Reversed polarity would destroy a quadcopter's speed controller, and its supply leads are unplugged by teachers during repairs. This part joins the two leads' plugs into one that fits only the right way round.

- Plugs: two 2 mm bullets with sleeved grips 2.6 mm across and 4.5 long, to be bonded in.
- Sockets, one above the other, heights from the frame plate's rim: plus at 2.6 mm, minus at 9.4, signal at 16.2. Each is 3 mm across.
- The rim lies directly below the plug.
- The signal lead leaves its own socket and must stay free.
- 11.1 V, up to 10 A; the part must insulate.
- 480 a year.

The frame plate's rim can serve as the key. The body is a flat bar with round ends and two holes 6.8 mm apart. It reaches 2.15 mm past the plus hole but 4.55 mm past the minus hole.

The right way up, its lower end clears the rim by 0.45 mm. Turned over, the long end would have to go 1.95 mm below the rim's face, so the bullets can't enter. At the top, the long end still stops 0.75 mm short of the signal socket.

The holes are 2.68 mm across, which leaves 0.04 mm all round the grips for adhesive. At 4.3 mm thick the body keeps 0.8 mm of wall beside them, and its 4 mm length leaves the last 0.5 mm of each grip showing.

PA12 insulates and takes rough handling. Sintering suits so small a part: many fit in one build, and no mould has to be paid for. It holds a hole only to about 0.2 mm, though, and the grips have 0.08 mm of play on the diameter, so both holes are cleared with a 2.7 mm drill before the plugs are bonded in.

CAD program (CadQuery, mm):

```python
"""Supply plug body. Holds the plus and the minus bullet; put on the wrong way up, its long end meets the frame plate's rim.

y runs up from the minus hole, so the rim's face is at y = -9.4; z runs from the sockets toward the leads.
"""

import cadquery as cq

GLUE_GAP = 0.04
GRIP_D = 2.6
SUPPLY_BODY_L, SUPPLY_BODY_T, SUPPLY_KEY = 4, 4.3, 2.4
SUPPLY_POSTS = (-6.8, 0, 6.8)  # plus, minus, signal

plus, minus = SUPPLY_POSTS[:2]
body = (
    cq.Workplane("XY")
    .pushPoints([(0, (plus + minus + SUPPLY_KEY) / 2)])
    .slot2D(minus + SUPPLY_KEY - plus + SUPPLY_BODY_T, SUPPLY_BODY_T, 90)
    .pushPoints([(0, plus), (0, minus)])
    .circle(GRIP_D / 2 + GLUE_GAP)
    .extrude(SUPPLY_BODY_L)
)

result = body
```
